At each foot of a drone's landing gear a strut meets a skid at a right angle. This shell and an identical one, turned over, join them. Both tubes are 19.05 mm across. The strut's end stops 9.6 mm from the skid's axis, so the tubes all but touch. Each has a 3.2 mm cross hole, square to the plane of both tubes: the skid's at the crossing, the strut's 24 mm up from the skid's axis. The ground is 17 mm below that axis, and a foam sleeve starts 39 mm along the skid. A hard landing brings 740 N along the strut and 270 N across it. The ground pushes on the foam, beyond the joint, so the skid also bends and twists the joint in the plane of the tubes. The joint must open with hand keys, and it lives in wet grass. The need is 1,200 a year.

Since the tubes meet end to side, a landing closes them directly on each other. The shells mainly keep them together and take the 270 N across; how well they hold the skid's twist is to be tested. Glass-filled nylon does that without rusting or marking the tubes, and 1,200 identical halves justify one mould.

The outside is 24 mm across, which leaves walls of 2.2 to 2.5 mm round the tube grooves. Each half stops 0.3 mm short of the middle, so the bolts squeeze the tubes before the shells meet. Two M3 bolts pinch the corners between skid and strut. Two more pass through the tubes' own holes, so neither can turn or pull out; raised seats give their heads and nuts a flat.

The grooves reach 21 mm each way along the skid, 18 mm short of the foam, and 32 mm up the strut. Ends and flanges have 1.5° of draft.

The part in FreeCAD (millimetres):

```python
"""Tee half. Two of these clamp the skid (along x) and a strut (along y)."""

import math

import FreeCAD as App
import Part
from FreeCAD import Vector

LEG_D = 19.05
CLEAR = {2: 2.2, 2.5: 2.7, 3: 3.4, 4: 4.5, 5: 5.3, 8: 8.4}
TEE_D, TEE_RUN, TEE_BRANCH, TEE_GAP, TEE_BOLT, TEE_WEB, TEE_BOSS_R, TEE_CROWN = 24, 21, 32, 0.6, 15.5, 4.3, 4.5, 12.5
TEE_STRUT_BOLT = 24  # a bolt through the strut, like the one through the skid
TEE_BOLTS, TUBE_BOLTS = [(TEE_BOLT, TEE_BOLT), (-TEE_BOLT, TEE_BOLT)], [(0, 0), (0, TEE_STRUT_BOLT)]
TAPER = math.tan(math.radians(1.5))


def cylinder_x(radius, length):
    cylinder = Part.makeCylinder(radius, length, Vector(0, 0, -length / 2))
    return cylinder.rotated(Vector(0, 0, 0), Vector(0, 1, 0), 90)


def cylinder_y(radius, length):
    return Part.makeCylinder(radius, length).rotated(Vector(0, 0, 0), Vector(1, 0, 0), -90)


def tee_grooves(reach):
    return [cylinder_x(LEG_D / 2, 2 * reach), cylinder_y(LEG_D / 2, reach)]


def web_outline(radius, z):
    centres = [(TEE_BOLT, TEE_BOLT), (-TEE_BOLT, TEE_BOLT), (-TEE_BOLT, TEE_BOSS_R), (TEE_BOLT, TEE_BOSS_R)]
    arcs = [
        Part.makeCircle(radius, Vector(x, y, z), Vector(0, 0, 1), 90 * i, 90 * (i + 1))
        for i, (x, y) in enumerate(centres)
    ]
    edges = []
    for i, arc in enumerate(arcs):
        following = arcs[(i + 1) % 4]
        edges += [arc, Part.makeLine(arc.Vertexes[-1].Point, following.Vertexes[0].Point)]
    return Part.Wire(edges)


part = cylinder_x(TEE_D / 2, 2 * TEE_RUN + 2)
part = part.fuse(cylinder_y(TEE_D / 2 - 0.25, TEE_BRANCH + 1))

web_inset = (TEE_WEB - TEE_GAP / 2) * TAPER
web = Part.makeLoft(
    [web_outline(TEE_BOSS_R, TEE_GAP / 2), web_outline(TEE_BOSS_R - web_inset, TEE_WEB)], True, True
)
part = part.fuse(web)

# drafts the three ends
inset = TEE_D * TAPER
envelope = Part.makeWedge(
    -TEE_RUN, TEE_GAP / 2, -TEE_BRANCH, -TEE_BRANCH + inset, -TEE_RUN + inset,
    TEE_RUN, TEE_GAP / 2 + TEE_D, TEE_D, TEE_D - inset, TEE_RUN - inset,
).rotated(Vector(0, 0, 0), Vector(1, 0, 0), 90)
part = part.common(envelope)

for x, y in TUBE_BOLTS:  # seats for the bolts through skid and strut
    part = part.fuse(Part.makeCone(TEE_BOSS_R, TEE_BOSS_R - 0.5, 3, Vector(x, y, TEE_CROWN - 3)))

for x, y in TEE_BOLTS + TUBE_BOLTS:
    part = part.cut(Part.makeCylinder(CLEAR[3] / 2, TEE_CROWN, Vector(x, y, 0)))
for groove in tee_grooves(2 * TEE_BRANCH):
    part = part.cut(groove)

result = part.removeSplitter()
Part.show(result)
```
